Air enters a soft TPU bellows through this fitting, which joins the bellows' open neck to a supply tube. The bellows works between -60 and +120 kPa, and may see 150 kPa in a fault.

Measure along the bellows' axis from the middle of the neck, positive toward the tube.

- The neck has a 7 mm bore and ends at +4. The joint must be airtight for the product's life, and the bellows can't be exchanged.
- The tube is soft polyurethane, 6 mm outside and 4 mm inside. It is pushed on as far as +6, and turns at +18 on a radius of 10 mm.
- A fixed ring round the neck, open below, has a 10.1 mm bore and its rear face at +4. Under suction the bellows pulls forward with 9 N, and the fitting must be held by that face.
- At assembly the fitting passes between two ledges 12.2 mm apart.
- Yearly need: 100,000.

An airtight joint for life in a TPU neck means a weld, so the fitting is TPU too. I take a hard grade, Shore 64 D, so that the barb holds its shape under the tube, and injection-mould it.

The spigot is 7 mm across and fills the neck from -3.5, with a tapered nose to start it. Its full diameter meets the neck over 6.5 mm, which gives 143 mm² for solvent welding. The 9 N of pull is then only 0.06 MPa.

A flange of 12 mm, 1.5 mm thick, sits 0.1 mm behind the ring. It laps the 10.1 mm bore by almost 1 mm over the top and both sides, and still passes between the ledges.

The barb runs from +6 to +13, with a crest of 4.8 mm in the tube's 4 mm bore. The air passage is 4 mm wide in the spigot, which keeps that wall at 1.5 mm, and narrows to 2.4 mm in the barb.

CAD program (CadQuery, mm):

```python
"""Nipple."""

import cadquery as cq

COLLAR_W = 8
NECK_D = 10
NECK_WALL = 1.5
CLAW_PLAY = 0.1
NIPPLE_FROM, NIPPLE_TO, NIPPLE_FLANGE, NIPPLE_WALL = -3.5, 13, 12, 1.5  # the flange passes between the ledges
BARB_D = 4.4
BARB_CREST = 4.8
BARB_TIP = 4.1
BARB_L = 7
BARB_CONE = 3
PORT_D = 2.4


def turned(points):
    """A solid of revolution from (along, radius) points."""
    return cq.Workplane("XY").polyline(points).close().revolve(360, (0, 0, 0), (1, 0, 0))


def barb(root):
    """A barb for 6 x 4 tube along +x, from the axis to BARB_L beyond root."""
    tip = root + BARB_L
    return turned([(0, 0), (0, BARB_D / 2), (tip - BARB_CONE, BARB_D / 2), (tip - BARB_CONE, BARB_CREST / 2), (tip, BARB_TIP / 2), (tip, 0)])


NIPPLE_SHOULDER = COLLAR_W / 2 + CLAW_PLAY


def nipple_throat():
    mouth = NECK_D / 2 - NECK_WALL - NIPPLE_WALL
    return turned([(NIPPLE_FROM, 0), (NIPPLE_FROM, mouth), (NIPPLE_SHOULDER, mouth - 0.1), (NIPPLE_SHOULDER, PORT_D / 2 + 0.12), (NIPPLE_TO, PORT_D / 2), (NIPPLE_TO, 0)])


def make_nipple():
    """Its spigot fills the first neck."""
    r, rear = NECK_D / 2 - NECK_WALL, NIPPLE_SHOULDER + NIPPLE_WALL
    return (
        turned([(NIPPLE_FROM, 0), (NIPPLE_FROM + 0.1, r - 0.5), (NIPPLE_FROM + 1, r), (NIPPLE_SHOULDER, r),
                (NIPPLE_SHOULDER + 0.05, NIPPLE_FLANGE / 2), (rear - 0.15, NIPPLE_FLANGE / 2), (rear, 0)])
        .union(barb(NIPPLE_TO - BARB_L))
        .cut(nipple_throat())
    )


result = make_nipple()
```
